- Locks the inner ring of a ball bearing against a shaft shoulder.
- Datum is the bearing's front face; distances run forward from it.
- Shaft: M25 × 1.5 thread from 3 to 8.5 mm, with a 22.6 mm relief groove from 0 to 3 mm.
- Inner ring: 25 mm bore, 33.6 mm outside. The outer ring and shield must not be touched.
- The nut comes in from the front through a 33 mm throat that ends 8.5 mm from the bearing; so does its tool.
- It turns with the shaft at up to 4,500 rpm and takes 390 N of thrust, which reverses.
- Greased space, about 100 °C; it must not work loose.
- 2,000 a year.

The throat and the inner ring settle the outside: 32 mm passes a 33 mm hole with 0.5 mm a side and stays inside the 33.6 mm ring. There is no room for a hexagon or for a spanner round the rim. Four slots, 4 mm wide and 2 mm deep, therefore cross the front face, where a pin spanner reaches them from the front.

The first 3 mm in front of the bearing has no thread, so a thin nut would barely hold. At 7 mm wide this one engages over 4 mm, between two and three turns, which is ample for 390 N. It also stays inside the 8.5 mm deep space.

It is turned and threaded from C45 bar in one piece. Thread locker holds it, since a tab washer would need a groove in the shaft.

CAD program (build123d, mm):

```python
"""Bearing nut. Z points back to the bearing: the slotted front face is at z = 0, and the face that meets the inner ring, the brief's datum, at z = 7."""

from build123d import *

FRONT_BORE = 25
NUT_D = 32
NUT_W = 7
NUT_EDGE = 0.3
NUT_SLOT_W = 4
NUT_SLOT_DEEP = 2
UP = (Align.CENTER, Align.CENTER, Align.MIN)


def chamfered(outline):
    """The corners of a turned outline as (radius, z), each chamfer written out as two."""
    points, out = [Vector(p[0] / 2, p[1]) for p in outline], []
    for k, p in enumerate(outline):
        near = (points[k - 1], points[(k + 1) % len(points)]) if len(p) > 2 else ()
        out += [points[k] + (q - points[k]).normalized() * p[2] for q in near] or [points[k]]
    return [(p.X, p.Y) for p in out]


def half_section(outline):
    """A closed turned outline as a sketch, to be revolved about Z."""
    with BuildSketch(Plane.XZ) as section:
        with BuildLine():
            Polyline(chamfered(outline), close=True)
        make_face()
    return section.sketch


def ring_section(bore, outer, length, edge):
    return half_section([(bore, 0, edge), (outer, 0, edge), (outer, length, edge), (bore, length, edge)])


with BuildPart() as nut:
    revolve(ring_section(FRONT_BORE, NUT_D, NUT_W, NUT_EDGE), Axis.Z)
    with PolarLocations(0, 2, 0, 180):
        Box(NUT_D + 1, NUT_SLOT_W, NUT_SLOT_DEEP, align=UP, mode=Mode.SUBTRACT)

result = nut.part
```
